- Holds one trailing wheel of a robotic mower and lets it swivel endlessly.
- Datum: the swivel axis, which is vertical, and the lawn.
- Swivel: two plastic bushes for an 8 mm stem, whose outer faces lie 100.5 and 127.5 mm up. The lower one takes the weight; above the upper one a 1 mm push-on clip needs a free end.
- Wheel: 80 mm across, 26 mm wide, with a hub 30 mm long and a bore for 8 mm. Its centre trails the swivel axis by 18 mm and lies in line with it sideways. A 1.6 mm washer and a clip hold it on its open side.
- Load: 100 N upward at the wheel, from a bump taken by one wheel on a slope.
- Rain, mud and fertiliser.
- 120,000 a year.

Stem and axle are both 8 mm round, so one bent rod can be both. A fork would need more pieces and welds.

The rod comes down from 132 mm, turns sideways at 87 mm, runs down and back beside the wheel, and turns in again as the axle at 40 mm. All three bends are right angles with a 12 mm radius. The leg stands 29 mm to the side: half the hub, 0.2 mm of play, a welded collar and the bend use up 28.8 mm. Likewise the stem stays straight down to 99 mm, which leaves room for a collar under the lower bush. The sideways run passes about 6 mm clear of the tread.

At the top of the leg the 100 N act 29 mm to the side and 14 mm behind, so 32 mm away: 3.2 N m. An 8 mm section has 50 mm³, so the stress is 64 MPa, under a third of what S235 yields at.

Both ends have 0.5 mm chamfers to lead in bushes, wheel and clips. Zinc plating follows once the collars are on.

The part in CadQuery (millimetres):

```python
"""Caster rod."""

import cadquery as cq

CASTER_R = 40
TRAIL = 18
ROD_D = 8
ROD_BEND, ROD_OFFSET, ROD_KNEE_Z, ROD_TOP_Z, ROD_TIP, ROD_CHAMFER = 12, 29, 87, 132, 21, 0.5


def rod_corners():
    """Stem, knee, leg and axle of a caster; the swivel axis is z."""
    return [
        cq.Vector(0, 0, ROD_TOP_Z),
        cq.Vector(0, 0, ROD_KNEE_Z),
        cq.Vector(0, ROD_OFFSET, ROD_KNEE_Z),
        cq.Vector(TRAIL, ROD_OFFSET, CASTER_R),
        cq.Vector(TRAIL, -ROD_TIP, CASTER_R),
    ]


corners = rod_corners()
edges = []
start = corners[0]
for before, corner, after in zip(corners, corners[1:], corners[2:]):
    # every bend is a right angle, so its arc starts and ends ROD_BEND from the corner
    bend_start = corner + (before - corner).normalized() * ROD_BEND
    bend_end = corner + (after - corner).normalized() * ROD_BEND
    edges.append(cq.Edge.makeLine(start, bend_start))
    edges.append(cq.Edge.makeTangentArc(bend_start, corner - before, bend_end))
    start = bend_end
edges.append(cq.Edge.makeLine(start, corners[-1]))
path = cq.Wire.assembleEdges(edges)

rod = (
    cq.Workplane("XY", origin=(0, 0, ROD_TOP_Z))
    .circle(ROD_D / 2)
    .sweep(path)
    .faces("%PLANE")
    .edges()
    .chamfer(ROD_CHAMFER)
)

result = rod
```
